Nurses plug instruments into a housing behind a cart's column, and this is its working side. Positions are given as distance behind the column's axis and height above the floor; depths are from the centre plane. Five 3.5 mm screws come through a steel plate whose outer face is 81.5 mm deep, at (94, 660), (160, 680), (94, 800), (186, 800) and (75, 955). The side carries a charge display, 91.4 × 40.4 × 1 mm, at (141, 941), with its 84 × 55 mm circuit board 106 mm deep. It also carries a port panel, 75.4 × 81.4 mm, at (141, 864), whose socket plate, 112 × 76 mm, seats 100.5 mm deep, and a nameplate, 69.4 × 30.4 × 1 mm, at (141, 784). Four 2.2 mm screws hold the circuit board, 37 mm to each side of its middle and 24 mm above and below it. Two 3.5 mm screws hold the socket plate, 50.5 mm to each side at mid-height; its sockets lie up to 19 mm to the side of its middle and 23 mm above or below it. The column's flank is 56 mm deep and its back lies at 47 mm; the side covers that flank to 23 mm ahead of the axis, where its profile starts 493 mm high. Behind the column a rear shell meets the side's rim, which is 57 mm deep, along that profile, up to 1,004 mm high and back to 214 mm. For draft, the rear shell's edge falls from 56.8 mm deep at the column to 55.2 mm at the rear. Plugs push with up to 35 N. Surfaces are wiped daily. Nothing may stand more than 125 mm from the centre plane. Yearly need: 1,000.

Three recessed panels, eleven screw bosses and a curved outside make this a moulding. PC-ABS V0 with 3 mm walls is flame-retardant; its resistance to disinfectant is to be tested.

- **Shape:** the side flares from the column to a flat face 113 mm from the centre plane, which gives the sockets their depth. Large outer radii let a cloth follow the outside. Dirt can still lodge in the port recess's corners, in the 0.3 mm gaps round the panels, in the 1 mm gap along the column's flank and in the seam at the rear; these need a brush.
- **Panels:** display and nameplate lie in beds 1 mm deep, so they finish flush. The port panel lies on the floor of a recess 8 mm deep with sloping sides, which shields the plugs' roots. Windows behind display and ports let light and sockets through.
- **Bosses:** five take the steel plate, four the circuit board and two the socket plate. A 35 N push on a socket 19 mm off centre puts about 24 N on the nearer of those last two screws. If the socket is also 23 mm above their line, the plate pries on the rim of the 7 mm boss, 3.5 mm from the screw's axis, which adds up to 24 × 23 / 3.5 = 158 N: about 180 N in all. Some 5 mm of full thread holds about 1,100 N (π × 3.5 × 5 mm² at a cautious 20 MPa in shear), so the screw stays in. All point the way the mould opens.
- **Seam:** a thin lip stands 4 mm out from the rim. It reaches 3.8 mm under the rear shell's edge at the column, but only 2.2 mm at the rear, where draft widens the gap to 1.8 mm. It closes the gap and keeps the two shells in line.

The part in CadQuery (millimetres):

```python
"""Pod panel side."""

import math
import cadquery as cq

WALL, DRAFT, SHELL_GAP = 3, 1.5, 0.2  # of the mouldings
REBATE = 1.5
POD_LIP = 4
POD_Y, POD_FACE, POD_CREASE, POD_FRONT, POD_REAR = 57, 113, 84, -23, 214
POD_TOP, POD_CHIN, POD_SLOPE, POD_KNEE_R, POD_EDGE_R = 1004, 493, 24, 190, 20
COLUMN_BACK = 47
GAUGE_AT, GAUGE_SIZE = (141, 941), (92, 41)
PORT_AT, PORT_SIZE, PORT_DEPTH = (141, 864), (84, 90), 8
BADGE_AT, BADGE_SIZE = (141, 784), (70, 31)
KEYSTONE_NOSE = 6
PANEL_T = 1.5
CARRIER_SCREWS = [(-50.5, 0), (50.5, 0)]
GAUGE_GAP = 4
GAUGE_SCREWS = [(x, y) for x in (-37, 37) for y in (-24, 24)]
POD_PLATE_Y = 80
POD_PLATE_T = 1.5
POD_POSTS = [(x, z) for x, z in [(94, 660), (160, 680), (94, 800), (186, 800)]] + [(75, 955)]


def cone(at, d, length, draft):
    """A round post or core pin of diameter d at its start, which widens towards -y by the draft angle."""
    end = d / 2 + length * math.tan(math.radians(draft))
    return cq.Solid.makeCone(d / 2, end, length, cq.Vector(*at), cq.Vector(0, -1, 0))


def rounded(width, height, radius):
    """A rectangle with round corners; a radius of half its height makes it an oval."""
    if radius >= height / 2:
        return cq.Sketch().slot(width - height, height)
    return cq.Sketch().rect(width, height).vertices().fillet(radius).reset()


def prism(outline, at, depth, length, taper=0.0):
    """The outline at (x, z), extruded outward from a depth below the panel face."""
    return (
        cq.Workplane("XZ", origin=(at[0], depth - POD_FACE, at[1]))
        .placeSketch(outline)
        .extrude(length, taper=taper)
    )


def beyond(at, way, offset=0.0):
    """The space beyond an upright plane."""
    return (
        cq.Workplane(cq.Plane(at, (0, 0, 1), way))
        .workplane(offset=offset)
        .rect(3000, 3000)
        .extrude(1000)
    )


def outside_flare(wall=0.0):
    """The space outside the flare from the column to the panel face."""
    return beyond((POD_CREASE, -POD_FACE, 0), (POD_Y + 2 - POD_FACE, POD_FRONT - POD_CREASE, 0), -wall)


def screw_bosses(body, tips, screw, floor=2.0):
    """Adds bosses for thread-forming screws, from their tips to the shell, cored to within floor of its surface."""
    slope = (POD_FACE - POD_Y - 2) / (POD_CREASE - POD_FRONT)
    for tip in tips:
        reach = POD_FACE - max(0, POD_CREASE - tip[0]) * slope + tip[1]
        post = cone(tip, 2 * screw, POD_FACE - 1.5 + tip[1], 0.75)
        body = body.union(cq.Workplane(obj=post).cut(outside_flare(1.5)))
        body = body.cut(cq.Workplane(obj=cone(tip, 0.8 * screw + 0.1, reach - floor, -0.3)))
    return body


def pod_outline(inset=0.0, front=-90):
    """The pod from the side, as (x, z)."""
    rise = math.tan(math.radians(POD_SLOPE))
    chin = POD_CHIN + inset * math.hypot(1, rise)
    rear, top = POD_REAR - inset, POD_TOP - inset
    start = (front, chin + (front - POD_FRONT) * rise)
    knee = (rear, chin + (rear - POD_FRONT) * rise)
    corner = (rear, top - 2)
    return (
        cq.Sketch()
        .polygon([start, knee, corner, (front, top + 2), start])
        .vertices(cq.selectors.NearestToPointSelector((*knee, 0)))
        .fillet(POD_KNEE_R - inset)
        .reset()
        .vertices(cq.selectors.NearestToPointSelector((*corner, 0)))
        .fillet(POD_EDGE_R + 8 - inset)
        .reset()
    )


def pod_body(wall=0.0):
    """The pod's -y side, which flares from the column to its panel face; with wall, the room in it."""
    pod = (
        cq.Workplane("XZ")
        .placeSketch(pod_outline(wall - 1.5))
        .extrude(POD_FACE - wall, taper=DRAFT)
        .cut(outside_flare(wall))
    )
    # the crease
    pod = (
        pod.edges("|Z")
        .edges(cq.selectors.NearestToPointSelector((POD_CREASE, -POD_FACE, 770)))
        .fillet(POD_EDGE_R + 4 - wall)
    )
    # the rim of the flare and the panel face, except at the front
    pod = (
        pod.faces()
        .filter(lambda f: f.normalAt().y < -0.5)
        .edges("(not |Z) or >X")
        .fillet(POD_EDGE_R - wall)
    )
    if not wall:
        pod = pod.intersect(beyond((POD_FRONT, 0, 0), (1, 0, 0)))
    return pod.intersect(beyond((0, bool(wall) - POD_Y, 0), (0, -1, 0)))


POD_SEAT = POD_PLATE_Y + POD_PLATE_T
GAUGE_SEAT = POD_FACE - WALL - GAUGE_GAP
GAUGE_WINDOW = (GAUGE_SIZE[0] - 12, GAUGE_SIZE[1] - 11)
CARRIER_SEAT = POD_FACE - PORT_DEPTH + PANEL_T - KEYSTONE_NOSE  # the sockets end flush with the port panel


def port_hollow(more=0.0):
    """The recess for the ports; with more, the lump that it makes inside."""
    floor = rounded(PORT_SIZE[0] - 8 + 1.4 * more, PORT_SIZE[1] - 8 + 1.4 * more, 4 + more)
    return prism(floor, PORT_AT, PORT_DEPTH + more, PORT_DEPTH + 1, -25)


def pod_lip():
    """It lies under the pod back's edge, shuts the seam and keeps that edge in line."""
    rim = cq.Workplane("XZ", origin=(0, -POD_Y, 0))
    outer = rim.placeSketch(pod_outline(REBATE + SHELL_GAP)).extrude(-POD_LIP, taper=1)
    inner = rim.placeSketch(pod_outline(WALL)).extrude(-POD_LIP, taper=-1)
    return outer.cut(inner).intersect(beyond((COLUMN_BACK, -POD_Y, 0), (1, -0.1, 0)))


def pod_shell():
    """The -y side shell without its panels."""
    shell = pod_body().cut(pod_body(WALL)).union(pod_lip())
    return screw_bosses(shell, [(x, -POD_SEAT, z) for x, z in POD_POSTS], 3.5, 3)


side = pod_shell().union(port_hollow(WALL))
side = screw_bosses(side, [(GAUGE_AT[0] + x, -GAUGE_SEAT, GAUGE_AT[1] + y) for x, y in GAUGE_SCREWS], 2.2, 1.8)
side = screw_bosses(side, [(PORT_AT[0] + x, -CARRIER_SEAT, PORT_AT[1] + y) for x, y in CARRIER_SCREWS], 3.5, 3)

# recesses for gauge, ports and nameplate
side = (
    side.cut(port_hollow())
    .cut(prism(rounded(*GAUGE_SIZE, 3), GAUGE_AT, 1, 2, -2))
    .cut(prism(rounded(*BADGE_SIZE, BADGE_SIZE[1] / 2), BADGE_AT, 1, 2, -2))
)

# windows
through = PORT_DEPTH + WALL
side = side.cut(prism(rounded(*GAUGE_WINDOW, 2), GAUGE_AT, through, through)).cut(
    prism(rounded(PORT_SIZE[0] - 20, PORT_SIZE[1] - 20, 3), PORT_AT, through, through)
)

result = side
```
